We need an idler gear between a motor's pinion and the large gear that turns a robot's base. It runs on a fixed pin, on one double-row ball bearing of 25 x 52 x 20.6 mm.

Heights count from the bearing's lower face. Both neighbours are spur gears of module 2.5 and 20° without profile shift, 24 mm wide from 0 to 24. The pinion has 22 teeth, 78.75 mm away; the large gear has 104, 181.25 mm away on the opposite side. Above the bearing the fixed pin thickens to 32 mm. Cast walls lie at −5 and +30.

Each mesh carries up to 1.6 kN, in both directions, at 2,300 rpm in oil. The bearing's outer ring turns with the gear and must not creep or shift. 1,000 a year.

Both distances give the same count: 2 x 78.75 / 2.5 − 22 = 41 teeth, with a tip diameter of 107.5 mm. The face is 24 mm wide, like its neighbours', which leaves 5 and 6 mm to the cast walls.

The two meshes lie opposite each other, so their tangential forces add up and the bearing carries 3.2 kN. Every tooth is loaded on both flanks in each turn. I therefore use 16MnCr5: turned, hobbed and case hardened, with the bearing's seat ground next and the flanks last.

The seat is 52.03 mm, a slip fit for retaining compound. A press fit would squeeze the bearing's play; the bond stops creep without that. The seat is 20.6 deep and ends at a lip of 44 mm bore. This lip catches the outer ring and passes the 32 mm pin with 6 mm to spare all round. Between seat and tooth roots the rim is 22 mm thick.

The part in FreeCAD (millimetres):

```python
"""Turn idler."""

import math
import FreeCAD as App
import Part
from FreeCAD import Vector

SLIP = 0.03  # the play of a keyed hub, a bonded seat or a bearing that floats
BACKLASH = 0.1


def polar(radius, angle):
    return Vector(radius * math.cos(math.radians(angle)), radius * math.sin(math.radians(angle)), 0)


TURN_MODULE = 2.5
TURN_TEETH = (22, 41, 104)
TURN_GEAR_WIDTH = 24
IDLER_1_BEARING = (25, 52, 20.6)


def turned(profile):
    """A profile (r, z) revolved about z."""
    points = [Vector(r, 0, z) for r, z in profile]
    section = Part.Face(Part.makePolygon(points + points[:1]))
    return section.revolve(Vector(0, 0, 0), Vector(0, 0, 1), 360)


def eased(bearing):
    """The bore for an outer ring that floats, or is bonded."""
    return bearing[1] + SLIP


def spline(points):
    curve = Part.BSplineCurve()
    curve.interpolate(points)
    return curve.toShape()


def teeth(module, count):
    """The outline of an involute spur gear of 20 degrees, with a tooth on +x."""
    pitch, pressure = module * count / 2, math.radians(20)
    base, root, tip = pitch * math.cos(pressure), pitch - 1.25 * module, pitch + module

    def half_tooth(radius):
        slant = math.acos(min(1, base / radius))
        width = module * math.pi / 2 - BACKLASH
        return math.degrees(width / 2 / pitch + math.tan(pressure) - pressure - math.tan(slant) + slant)

    radii = [root + (tip - root) * k / 5 for k in range(6)]
    edges = []
    for k in range(count):
        middle, step = 360 * k / count, 360 / count
        rising, falling = ([polar(r, middle + side * half_tooth(r)) for r in radii] for side in (-1, 1))
        edges += [
            spline(rising),
            Part.Arc(rising[-1], polar(tip, middle), falling[-1]).toShape(),
            spline(falling[::-1]),
            Part.Arc(falling[0], polar(root, middle + step / 2), polar(root, middle + step - half_tooth(root))).toShape(),
        ]
    return Part.Face(Part.Wire(edges))


def tip_diameter(module, count):
    return module * (count + 2)


count = TURN_TEETH[1]
edge = 0.5
tip = tip_diameter(TURN_MODULE, count) / 2
bore = eased(IDLER_1_BEARING) / 2
lip = 44 / 2
seat = IDLER_1_BEARING[2]

# The outer chamfers run on past the tips of the teeth
TURN_IDLER_SECTION = [
    (tip - edge, 0),
    (tip + edge, 2 * edge),
    (tip + edge, TURN_GEAR_WIDTH - 2 * edge),
    (tip - edge, TURN_GEAR_WIDTH),
    (lip + edge, TURN_GEAR_WIDTH),
    (lip, TURN_GEAR_WIDTH - edge),
    (lip, seat + edge),
    (lip + edge, seat),
    (bore, seat),
    (bore, edge),
    (bore + edge, 0),
]

blank = turned(TURN_IDLER_SECTION)
# The seam of the blank lies in a tooth gap, so that no chamfer is split
blank.rotate(Vector(0, 0, 0), Vector(0, 0, 1), 180 / count)

gear = teeth(TURN_MODULE, count).extrude(Vector(0, 0, TURN_GEAR_WIDTH))
idler = gear.common(blank)

result = idler
Part.show(result)
```
